Each side of a humanoid's torso needs a wall that carries an arm, ties four cross plates together and holds the shells. Positions are (y, z) in mm from the waist axis and the output face of the waist drive, y to the rear.

- Shoulder drive at (0, 437): body 75 mm, with a 75.42 mm centring collar behind its flange, six M3 screws on an 82 mm circle, a 3 mm pin at its top.
- Cross plates, with M4 threads and holes for 4 mm pins in their ends. z = 19: threads at y = -70, 5, 80, pins at -50, 60. z = 144 and 304: threads -85, 97, pins -70, 82. z = 507: threads -66, 42, pins ±20.
- Shells, M3 screws: (-78, 50), (-88, 108), (-106, 170), (-106, 330), (-100, 385), (-74, 480), (58, 478), (110, 325), (110, 250), (90, 50).
- An arm stretched sideways bends the wall with 82 N m at the shoulder.
- 60 a year, left and right.

All the interfaces lie in one plane, so a flat plate does the job. I mill it from 6061-T6, 6 mm thick, and anodise it. Every hole goes right through, so the same plate serves on the left and on the right.

The arm's 82 N m are held between the cross plates at 304 and 507, with 82 / 0.203 = 404 N at each. At the top of the windows below the shoulder, 80 mm from the lower plate, that makes 32 N m. The strips left there are at least 57 mm wide in all: 32,000 / (57 × 6² / 6) = 94 MPa, about a third of the yield strength.

Four windows with 14 mm corners take out weight and let hands and cables through. The drive's collar is centred in a 75.5 mm bore, with 0.08 mm of play. The 4 mm pins are pressed into this plate, so they stand ready when the cross plates are offered up.

CAD program (FreeCAD, mm):

```python
"""Side plate. Carries a shoulder drive and the shells. All its holes go through, so that it serves on both sides."""

import math
import FreeCAD as App
import Part
from FreeCAD import Vector

SHOULDER_RISE = 437
LEAD_IN = 0.5
PRESS = 0.02
ROOM = 0.5
CLEARANCE = {4: 4.5}
PIN = (4, 12)

DRIVE_SCREWS = 6
SMALL = dict(dowel=3)
DRIVES = {
    20: dict(rear=SMALL, can=75, mount_pcd=82, mount_m=3, mounts=range(0, 360, 360 // DRIVE_SCREWS), keys=(90,)),  # the angles of the flange's screws and dowel
}
SHOULDER_LINK = dict(turn=DRIVES[20])
FRAME_T = 6
SIDE_OUTLINE = [(-88, 14, 4), (98, 14, 4), (122, 128, 30), (122, 358, 30), (62, 512, 4), (-88, 512, 4), (-118, 358, 30), (-118, 128, 30)]
SIDE_WINDOWS = [((34, -68, 76), (136, -81, 103)), ((152, -100, 104), (296, -100, 104)), ((316, -90, -6), (384, -90, -6)), ((316, 6, 90), (384, 6, 90))]  # sill and head: z, front, back
BASE = dict(z=14, t=10, screws=(-70, 5, 80), pins=(-50, 60))
SHELF = dict(levels=(140, 300), t=8, screws=(-85, 97), pins=(-70, 82))
BEAM = dict(z=502, t=10, screws=(-66, 42), pins=(-20, 20))
SHELL_SCREWS = {"belly": [(-78, 50), (-88, 108)], "middle": [(-106, 170), (-106, 330)], "chest": [(-100, 385), (-74, 480)], "upper back": [(110, 325), (58, 478)], "lower back": [(90, 50), (110, 250)]}


def on_circle(pcd, angles, y=0, z=0):
    return [(y + pcd / 2 * math.cos(math.radians(a)), z + pcd / 2 * math.sin(math.radians(a))) for a in angles]


def outline(corners, x):
    """A face at x through rounded corners (y, z, radius)."""
    points = [Vector(x, y, z) for y, z, radius in corners]
    arcs = []
    for i, (y, z, radius) in enumerate(corners):
        corner = points[i]
        back = (points[i - 1] - corner).normalize()
        ahead = (points[(i + 1) % len(points)] - corner).normalize()
        angle = back.getAngle(ahead) / 2
        reach = radius / math.tan(angle)
        middle = corner + (back + ahead).normalize() * (radius / math.sin(angle) - radius)
        arcs.append((corner + back * reach, middle, corner + ahead * reach))
    edges = []
    for i, (start, middle, end) in enumerate(arcs):
        edges.append(Part.Arc(start, middle, end).toShape())
        edges.append(Part.LineSegment(end, arcs[(i + 1) % len(arcs)][0]).toShape())
    return Part.Face(Part.Wire(edges))


def prism(corners, x0, x1):
    return outline(corners, x0).extrude(Vector(x1 - x0, 0, 0))


def bore(d, x0, x1, at):
    return [Part.makeCylinder(d / 2, x1 - x0, Vector(x0, y, z), Vector(1, 0, 0)) for y, z in at]


def turned(profile, z):
    """Revolves corners (diameter, x) about the line along x at height z."""
    points = [Vector(x, 0, z + d / 2) for d, x in profile]
    face = Part.Face(Part.makePolygon(points + points[:1]))
    return face.revolve(Vector(0, 0, z), Vector(1, 0, 0), 360)


CROSS_PLATES = [(BASE, BASE["z"]), *[(SHELF, z) for z in SHELF["levels"]], (BEAM, BEAM["z"])]
FRAME_SCREWS = [(y, z + p["t"] / 2) for p, z in CROSS_PLATES for y in p["screws"]]
FRAME_PINS = [(y, z + p["t"] / 2) for p, z in CROSS_PLATES for y in p["pins"]]

s, half = SHOULDER_LINK["turn"], FRAME_T / 2
plate = prism(SIDE_OUTLINE, -half, half)
cuts = []
for (sill, *low), (head, *high) in SIDE_WINDOWS:
    cuts.append(prism([(y, sill, 14) for y in low] + [(y, head, 14) for y in reversed(high)], -half, half))
d = s["can"] + ROOM
cuts.append(turned([(0, half), (d + 2 * LEAD_IN, half), (d, half - LEAD_IN), (d, LEAD_IN - half), (d + 2 * LEAD_IN, -half), (0, -half)], SHOULDER_RISE))
cuts += bore(s["mount_m"], -half, half, on_circle(s["mount_pcd"], s["mounts"], z=SHOULDER_RISE))
cuts += bore(s["rear"]["dowel"] + PRESS, -half, half, on_circle(s["mount_pcd"], s["keys"], z=SHOULDER_RISE))
cuts += bore(CLEARANCE[4], -half, half, FRAME_SCREWS)
cuts += bore(PIN[0] - PRESS, -half, half, FRAME_PINS)
cuts += bore(3, -half, half, [spot for spots in SHELL_SCREWS.values() for spot in spots])

result = plate.cut(cuts)
Part.show(result)
```
